Where a valve's turning stem pushes on its closure, two stainless parts would rub and seize. Put something between them. The closure has a round pocket, 16 mm across with a flat floor. From that floor, the stem's end must come to rest at 3 mm. The end is flat, 7.4 mm across and made of 304.

The push reaches 700 N while the stem turns its last fraction of a turn. Friction here adds to the operator's effort, so it matters. The place is in air, lightly greased, and gets baked at 150 °C. It is reached only by dismantling the valve, which is designed for 10,000 closings. We need 1,500 a year.

Bronze against stainless runs without seizing, so the pad is a plain disc of CuSn12, turned from bar.

It is 3 mm thick, as the stem's position demands, and 15.9 mm across, which lets it drop into the pocket with 0.1 mm of play. Filling the pocket keeps it centred under the stem and spreads the load on the floor.

The stem's end bears on 43 mm², so the pressure is 700 / 43 = 16 MPa, low for this bronze at such slow sliding. With greased friction of 0.15 and a mean radius of 2.5 mm, the pad adds about 0.26 N·m to the closing torque.

Both rims have 0.3 mm chamfers, which keep the disc clear of the pocket's corner so that it lies flat. Both faces are alike, so it can't be fitted the wrong way up.

The part in build123d (millimetres):

```python
"""Thrust pad."""

from build123d import *

SLIP = 0.1
BREAK = 0.3
POCKET_D = 16
PAD_D, PAD_T = POCKET_D - SLIP, 3


def turned(outline, mode=Mode.ADD):
    """Revolves a closed outline of (diameter, z) about Z."""
    revolve(Face(Wire.make_polygon([(d / 2, 0, z) for d, z in outline])), Axis.Z, mode=mode)


def sleeve(bore, d, z0, z1):
    return [(bore, z0), (d, z0), (d, z1), (bore, z1)]


with BuildPart() as pad:
    turned(sleeve(0, PAD_D, 0, PAD_T))
    chamfer(pad.edges().filter_by(GeomType.CIRCLE), BREAK)

result = pad.part
```
